- Upright rail to which card cages, fan trays and panels are screwed in a 19-inch cabinet. Two stand at the front and two at the rear.
- Datums: the cabinet's centre plane, the rail's front face and its middle height.
- Panels follow IEC 60297: 21 units of 44.45 mm, a clear opening of 450 mm, and M6 screws 232.55 mm from the centre plane, at 6.35, 22.225 and 38.1 mm in every unit.
- Three cross ties carry the rail. Their inner faces stand 263.3 mm from the centre plane, with M6 threads 24 mm behind the front face, at middle height and 396.5 mm above and below.
- Load: pushing a card home takes up to 150 N (estimate). Two cage screws on each rail take it. A card in an end slot stands close to one rail, whose two screws then take nearly all of it, so 75 N each.
- Indoors, dry, with air up to 15 K above the room's 22 °C.
- 4 per cabinet, 160 a year.

An angle does both jobs: one leg faces the panels, the other lies on the ties. It is laser-cut from 2.66 mm DC01, folded, tapped and powder-coated. No tooling is needed for 160 a year.

The front leg runs from the 450 mm opening to the ties, 38.3 mm. The side leg is 38 mm deep and has three 7 mm clearance holes. The rail is 936.5 mm long, 1.5 mm more than its 21 units at each end.

All 63 panel holes are tapped M6, so a panel can sit at any unit without loose nuts. The sheet gives 2.7 pitches of thread, so the screws get half the standard torque.

A card's push bends the front leg about the side leg: 75 N × 28 mm = 2,100 N mm. Spread over 40 mm of rail, that is 2,100 / (40 × 2.66² / 6) = 45 MPa.

Both hole patterns are symmetrical about the middle height. Turned end for end, the right-hand rail becomes the left-hand one, and one drawing covers all four.

CAD program (build123d, mm):

```python
"""Upper rail."""

from build123d import *

HEAVY = 2.66  # rails, ties, plinth
CLEAR = {2: 2.4, 2.5: 2.9, 3: 3.4, 4: 4.5, 5: 5.5, 6: 7, 8: 9, 10: 11, 12: 14, 16: 18}  # clearance holes by thread
U = 44.45
RACK_X = 465.1 / 2  # hole columns
RACK_OPEN = 450
RACK_HOLES = (6.35, U / 2, U - 6.35)  # within one unit
BAYS = {  # first unit, height in units
    "power": (0, 6), "vent": (6, 2), "lower fans": (8, 2), "amplifiers": (10, 6), "upper fans": (16, 2),
    "computer": (18, 6), "plug-in supplies": (24, 3), "interface": (27, 1), "control": (28, 1),
    "lower rails": (0, 9), "upper rails": (8, 21),
    "connectors": (9, 3), "supplies": (18, 9),  # at the back
}
BASE_Z, TOP_Z = 110, 1520
MID_Z = (BASE_Z + TOP_Z) / 2
FIN_X = 266
FIN_PITCH = 30.5
TIE_Z = [MID_Z + k * FIN_PITCH for k in (-7, 6, 19)]
TIE_X = FIN_X - HEAVY
UPPER_RAIL_D = 38
UPPER_RAIL_HOLE = 24
RAIL_END = 1.5
LOW = (Align.CENTER, Align.CENTER, Align.MIN)
CUT = Mode.SUBTRACT
X, Y, Z = Vector(1, 0, 0), Vector(0, 1, 0), Vector(0, 0, 1)


def aim(point, way):
    """The place at a point whose z axis runs along a way."""
    return Plane(origin=point, z_dir=way).location


def boss(d, length, points, way=Z, mode=Mode.ADD):
    with Locations(*[aim(point, way) for point in points]):
        Cylinder(d / 2, length, align=LOW, mode=mode)


def drill(d, depth, points, way):
    boss(d, depth, points, way, CUT)


def folded(plane, path, t, r=None):
    """Section of a folded sheet: one face follows the path, the metal lies to its left; r is the inside radius, or one for each bend."""
    points = [Vector(p) for p in path]
    ways = [(b - a).normalized() for a, b in zip(points, points[1:])]
    lefts = [Z.cross(way) for way in ways]
    mitres = [lefts[0], *((a + b) / (1 + a.dot(b)) for a, b in zip(lefts, lefts[1:])), lefts[-1]]
    other = [p + m * t for p, m in zip(points, mitres)]
    radii = r if isinstance(r, tuple) else [r or t] * (len(path) - 2)
    with BuildSketch() as section:
        with BuildLine():
            Polyline(*points, *other[::-1], close=True)
        make_face()
        for k, inside in enumerate(radii, 1):
            turns_left = ways[k - 1].cross(ways[k]).Z > 0
            for corner, outer in ((points[k], turns_left), (other[k], not turns_left)):
                fillet(section.vertices().sort_by_distance(corner)[0], inside + t * outer)
    return plane * section.sketch


def rack_rail(units, corner, deep):
    """Right-hand rail, about its outer corner; tapped M6 in the pattern of IEC 60297."""
    with BuildPart() as rail:
        extrude(folded(Plane.XY, [(RACK_OPEN / 2 - corner, 0), (0, 0), (0, deep)], HEAVY), units * U / 2 + RAIL_END, both=True)
        drill(6, HEAVY, [(RACK_X - corner, 0, (k - units / 2) * U + z) for k in range(units) for z in RACK_HOLES], Y)
    return rail.part


with BuildPart() as rail:
    add(rack_rail(BAYS["upper rails"][1], TIE_X, UPPER_RAIL_D))
    drill(CLEAR[6], HEAVY, [(0, UPPER_RAIL_HOLE, z - TIE_Z[1]) for z in TIE_Z], -X)

result = rail.part
```
